A robot's forearm tube, 80 mm outside and 72 mm inside, has to be joined to the socket of its first wrist joint. Taking the socket's face as datum, its bore is 80 mm and 9 mm deep. Eight radial M3 × 10 countersunk screws sit 4.5 mm inside it, the first at 22.5°, and a slot at 0° takes a 4 mm dowel, 10 mm long. The joint is 90 mm across, but 87 mm for the 9 mm next to that face, where a stretched silicone band covers the screws. Up to 15 mm may lie between the face and the tube's end. The connection sees 65 N m of bending and 54 N m of twist, must pass a bundle of leads through a 50 mm opening, and should let a fitter take the joint off while the tube stays as it is. We need 150 a year.

The joint must come off and the tube need not, so the fitting is screwed at one end and bonded at the other. It is turned from thick 6061 tube, which is light and wastes less than bar.

The plug is 79.94 mm across and 8.8 mm long, just short of the socket's floor. Its 58 mm bore leaves 11 mm of wall for screw holes 8.5 mm deep. The dowel takes the twist: 54 / 0.04 = 1.35 kN, or 107 MPa in shear, before the screws help.

A sleeve of 71.7 mm enters the tube by 30 mm, with 0.15 mm a side for epoxy. Bending loads the bond with 65,000 / (π × 36² × 30) = 0.5 MPa. The sleeve is bored to 64 mm to save weight.

Between the two, a 90 mm collar bears on the joint's face and slopes down to the tube's 80 mm over 9 mm. It stands 1.5 mm proud of the 87 mm seat all round, which keeps the band in place.

The part in OpenSCAD (millimetres):

```openscad
// Wrist fitting. z = 0 on the socket's face; z runs toward the tube.

$fn = 96;
eps = 0.01;

FORE_TUBE = [80, 4];  // outside diameter, wall
LAP = 30;
BOND = 0.15;

r = 46;
band = 9;
spigot = 40;
m = 3;
n = 8;
radial_l = 10;
play = 0.03;

branch_r = r - 1;
groove_r = branch_r - 1.5;
pin = m + 1;  // the dowel that clocks each coupling and takes its torque

WRIST_FLARE = [[branch_r, 2], [FORE_TUBE[0] / 2 + 1, 6], [FORE_TUBE[0] / 2, 9]];

inner = FORE_TUBE[0] / 2 - FORE_TUBE[1];
spigot_r = spigot - play;
bore = min(inner - 4, spigot - radial_l - 1);
top = WRIST_FLARE[2][1];

function xy(p) = [p[0], p[1]];
function toward(a, b, d) = a + d * (b - a) / norm(b - a);

// The half section of a round piece through [r, z] corners; a third number chamfers that corner.
module section(corners) {
    count = len(corners);
    polygon([
        for (i = [0 : count - 1])
            let (
                at = corners[i],
                before = xy(corners[(i + count - 1) % count]),
                after = xy(corners[(i + 1) % count])
            )
            each len(at) > 2
                ? [toward(xy(at), before, at[2]), toward(xy(at), after, at[2])]
                : [at]
    ]);
}

// A hole that runs inward from a place on a cylinder.
module radial_hole(radius, angle, z, d, depth) {
    rotate([0, 0, angle])
        translate([radius, 0, z])
            rotate([0, -90, 0])
                cylinder(h = depth, d = d);
}

difference() {
    rotate_extrude($fn = 360)
        section([
            [bore, -band + 0.2, 0.5],
            [spigot_r, -band + 0.2, 0.5],
            [spigot_r, 0],
            [branch_r, 0],
            each WRIST_FLARE,
            [inner - BOND, top],
            [inner - BOND, top + LAP, 1],
            [inner - 4, top + LAP, 0.5],
            [inner - 4, 4],
            [bore, 4]
        ]);

    for (k = [0 : n - 1])
        radial_hole(spigot + eps, 360 * (k + 0.5) / n, -band / 2, m, radial_l - 1.5 + eps);

    // The outer end of the coupling's dowel, from the socket's face.
    radial_hole(groove_r - 0.5, 0, -band / 2, pin, radial_l + 0.6);
}
```
